Under a floor robot, a battery pack of 210 g sits in a well and needs a lid. Datum: the middle of the lid's outer face, which must lie flush with the robot's floor.

The floor has a recess for it, 60.4 x 77.4 mm, with 4.2 mm corners, 2 mm deep. Screw bosses stand behind the recess at 25 mm to either side of the middle, on the short axis, with pilots for 2.6 mm screws. The pack rests directly on the lid, and a foam pad above pushes it down with about 9 N, so the lid carries 11 N, besides the light push of three spring contacts. Nothing may stand below the floor, where sills and rugs pass. The owner opens it perhaps once in the robot's life, with a screwdriver, and has to get the lid out of its recess. 50,000 a year.

A flat plate does this: 60 x 77 mm, 2 mm thick, with 4 mm corners, which leaves 0.2 mm all round. With the whole 11 N in the middle of the 50 mm between the screws, the moment is 11 x 50 / 4 = 138 N mm. Over a section of 77 x 2²/6 = 51 mm³ that makes 2.7 MPa, which is little for PC-ABS, so no ribs are needed.

The lid is made of flame-retardant PC-ABS V0. Plain ABS would bear the load too, but it is the wrong grade here: it burns on once lit, and the lid closes the well of a lithium-ion pack, whose other walls are of that same PC-ABS V0.

Both holes are countersunk to 5.2 mm, so that the heads lie flush and catch on nothing. A flush lid is hard to lift. A nail nick 12 mm long, 2 mm wide and 0.7 mm deep lies near one short edge, but its walls are almost upright, so a nail can only push the lid sideways there, not lift it. What gets the lid out is the load on it: with the screws out, the owner holds the robot floor down over a hand, and the pack and the foam press the lid out of its recess.

It is injection moulded in a plain two-plate mould with an edge gate, parted at the outer face. The edges have 1° of draft and narrow inward, which also helps the lid into its recess.

The part in CadQuery (millimetres):

```python
"""Battery door, moulded in flame-retardant PC-ABS V0. The middle of its outer face, the brief's datum, lies at (0, PACK_Y, 0); +x is the robot's left, +y its rear, and +z points up into it."""

import cadquery as cq

PACK_Y = -50
DOOR_W, DOOR_L, DOOR_T, DOOR_SCREW_X = 60, 77, 2, 25
CLEAR = 2.9
SINK_D = 5.2
SIDES = (1, -1)  # left, right

DOOR_SCREWS = [(side * DOOR_SCREW_X, 0) for side in SIDES]

door_outline = cq.Sketch().rect(DOOR_W, DOOR_L).vertices().fillet(4)

door = (
    cq.Workplane("XY", origin=(0, PACK_Y, 0))
    .placeSketch(door_outline)
    .extrude(DOOR_T, taper=1)
    .faces("<Z")
    .workplane(origin=(0, PACK_Y, 0))
    .pushPoints(DOOR_SCREWS)
    .cskHole(CLEAR, SINK_D, 90)
)

# nail nick
nick = (
    cq.Workplane("XY", origin=(0, PACK_Y + DOOR_L / 2 - 4, 0))
    .placeSketch(cq.Sketch().rect(12, 2).vertices().fillet(0.8))
    .extrude(0.7, taper=2)
)

result = door.cut(nick)
```
